This bearing guides the 14 mm stainless push rod of a hand-operated vacuum valve over a 179 mm stroke, with about 75 N of side load, and also keeps the outer shaft seal in place. Measured from the joint between the valve's neck and the block bolted onto it, the neck has a recess 26 mm wide and 3 mm deep, then a tapered lead-in to an 18.3 mm bore, where the seal must be held back at 4.5 mm. On the other side the block offers a 20 mm hole, 12 mm long, beyond which a hollow slider closes in: its open end comes to 13 mm from the joint, and the floor of its 24 mm bore to 43 mm. It runs in room air at up to 80 °C.

Bronze CuSn12 runs well on polished stainless steel with little grease, so the bush is turned from bronze bar. Its bore is 14.04 mm, which keeps the rod close without binding.

Length matters more than wall thickness for keeping a rod straight. The bush is 46.5 mm long in all, over three rod diameters. It reaches 42 mm past the joint and stays 1 mm clear of the slider, and its 19.96 mm outside passes into the slider's 24 mm bore.

A flange 3 mm thick fills the neck's recess. Once the block is bolted on, the flange is trapped and the rod's friction cannot push the bush out either way. Retaining compound in the block's hole only takes up the play.

In front of the flange a nose, 18.2 mm across and 1.5 mm long, reaches through the lead-in. Without it the outer O-ring could move into the taper and lose its squeeze.

The model, in CadQuery:

```python
"""Guide bush. Its nose fills the seal bore's lead-in."""

import cadquery as cq

SEAL_LEAD = 1.5
SPACER_D = 18.2
BUSH_D, BUSH_L, BUSH_FLANGE, BUSH_FLANGE_T = 20, 42, 26, 3
SHAFT_D = 14
FIT = 0.04  # play of close fits

bore, body, flange, nose = (SHAFT_D + FIT) / 2, (BUSH_D - FIT) / 2, (BUSH_FLANGE - FIT) / 2, -BUSH_FLANGE_T - SEAL_LEAD

result = (
    cq.Workplane("XY", origin=(0, 0, nose))
    .circle(SPACER_D / 2)
    .extrude(SEAL_LEAD)
    .faces(">Z")
    .workplane()
    .circle(flange)
    .extrude(BUSH_FLANGE_T)
    .faces(">Z")
    .workplane()
    .circle(body)
    .extrude(BUSH_L)
    .faces(">Z")
    .chamfer(0.5)
    .faces(">Z")
    .workplane()
    .circle(bore)
    .cutThruAll()
)
```
